At each end of a camera car's tubular propshaft, a fitting passes the drive into a slotted cup. Measured from the joint's centre, the cup's mouth is 7.8 mm towards the tube, its bore is 13.1 mm and its two slots are 4.1 mm wide; the cup is 19 mm across outside. The tube starts at 16 mm, has a 16.5 mm bore that is open for 31 mm, and is cross-drilled 4.1 mm at 9 mm from its end. The joint must allow small misalignment and end movement while it carries 6.1 N m at up to 10,500 rpm. For a belt change, the fitting has to be freed with hand tools and pushed 13 mm further into the tube. We need 200 a year.

A 13 mm ball centres the fitting in the cup's bore and lets it tilt and slide. A hardened 4 x 18 mm pin, pressed through the ball's centre, drives in the slots: 6.1 N m at about 8 mm radius is 380 N on each side.

Behind the ball the neck is 9 mm thick, so that it clears the cup's mouth when the shaft tilts. It is the thinnest section, with 16 x 6,100 / (π x 9³) = 43 MPa in shear. 42CrMo4 carries that with plenty in hand. The whole piece is turned, ball first, and cross-drilled in a jig.

A cone leads from the neck to a 16.46 mm spigot, which slides in the tube with hardly any play and so keeps the shaft balanced. The spigot is 18 mm long. In a 31 mm bore that leaves the 13 mm of slide, and there is no collar to stop it. A 4 x 20 mm centre-grooved cross pin at 25 mm holds it in use and can be driven out with a punch. Its ridges bite into the fitting's drilled 4 mm hole; a plain pin could work loose there and be flung out.

The model, in FreeCAD:

```python
"""Propshaft end."""

import math

import FreeCAD as App
import Part
from FreeCAD import Vector

PRESS = -0.02
DOG_BALL = 13
DOG_PIN = (4, 18)
PROP_TUBE, PROP_NECK, PROP_PIN = (20, 2), 16, (4, 20, 9)  # outside and wall; from a ball's centre to the tube; cross pin, length, place in the tube
PROP_END = [(3.46, -5.5), (6.5, 0, 6.5), (4.5, 4.69, 6.5), (4.5, 11), (8.23, PROP_NECK), (8.23, 33.5), (7.73, 34)]


def turned(outside):
    """The half section of a turned piece."""
    path = [*outside, (0, outside[-1][1]), (0, outside[0][1])]
    edges = []
    for a, b in zip(path, path[1:] + path[:1]):
        start, end = Vector(a[0], 0, a[1]), Vector(b[0], 0, b[1])
        if len(b) == 3:
            # a third number is the radius of an arc that bulges outwards
            chord = end - start
            rise = b[2] - math.sqrt(b[2] ** 2 - (chord.Length / 2) ** 2)
            out = Vector(chord.z, 0, -chord.x).normalize()
            middle = (start + end) * 0.5 + out * rise
            edges.append(Part.Arc(start, middle, end).toShape())
        else:
            edges.append(Part.LineSegment(start, end).toShape())
    return Part.Face(Part.Wire(edges))


def cross_hole(z, d, length):
    """A cutter along X, centred on the shaft's axis."""
    return Part.makeCylinder(d / 2, length, Vector(length / 2, 0, z), Vector(-1, 0, 0))


PROP_END_HOLES = [
    cross_hole(0, DOG_PIN[0] + PRESS, DOG_BALL + 1),
    cross_hole(PROP_NECK + PROP_PIN[2], PROP_PIN[0], PROP_TUBE[0]),
]

part = turned(PROP_END).revolve(Vector(0, 0, 0), Vector(0, 0, 1), 360)
for hole in PROP_END_HOLES:
    part = part.cut(hole)

result = part
Part.show(result)
```
